- Three joints of a robot arm have a motor on a sliding plate. In each, this small part holds the jack screw that pushes the plate and so tensions the belt.
- Datum: the milled seat on which both part and plate lie.
- Seat: two M3 threads, 13 mm apart, on a line parallel to the plate's edge.
- The plate is 4 or 5 mm thick. Its edge lies 8 mm from the line of the threads.
- The jack screw is an M3 set screw, 16 mm long, square to that edge and 3 mm above the seat.
- Push: up to 200 N, held for years.
- Room: 25 mm along the edge, and 12 mm above the seat with screw heads, because the belt runs over it.
- 1,200 a year.

Little height is free under the belt, so the block is 8 mm high. With 3 mm cap heads on top it reaches 11 of the 12 mm allowed.

It is sawn from 8 mm square 6061 bar in 20 mm lengths, so only the ends are cut and one jig serves for all the holes. Two 3.4 mm holes go down through it for the M3 screws, 13 mm apart. Between them an M3 thread crosses the full 8 mm depth, 3 mm above the seat, so that the screw meets the edge of either plate.

Two M3 screws at 1.5 N m clamp with about 2.5 kN each. Friction then holds 2 × 2.5 kN × 0.15 = 750 N against the 200 N push, so the block needs no shoulder or dowel. The block's face stays 4 mm off the plate, which leaves the plate room to move.

CAD program (CadQuery, mm):

```python
"""Tension block."""

import cadquery as cq

CLEAR = {3: 3.4, 4: 4.5, 5: 5.5, 6: 6.6}

LENGTH = 20
DEPTH = 8
HEIGHT = 8
HOLES = 13
M = 3
JACK = 3  # the screw's height over the seat

result = (
    cq.Workplane("XY")
    .box(LENGTH, DEPTH, HEIGHT, centered=(True, True, False))
    .cut(
        cq.Workplane("XY")
        .pushPoints([(HOLES / 2, 0), (-HOLES / 2, 0)])
        .circle(CLEAR[3] / 2)
        .extrude(HEIGHT)
    )
    .cut(
        cq.Workplane("XZ")
        .center(0, JACK)
        .circle(M / 2)
        .extrude(DEPTH / 2, both=True)
    )
)
```
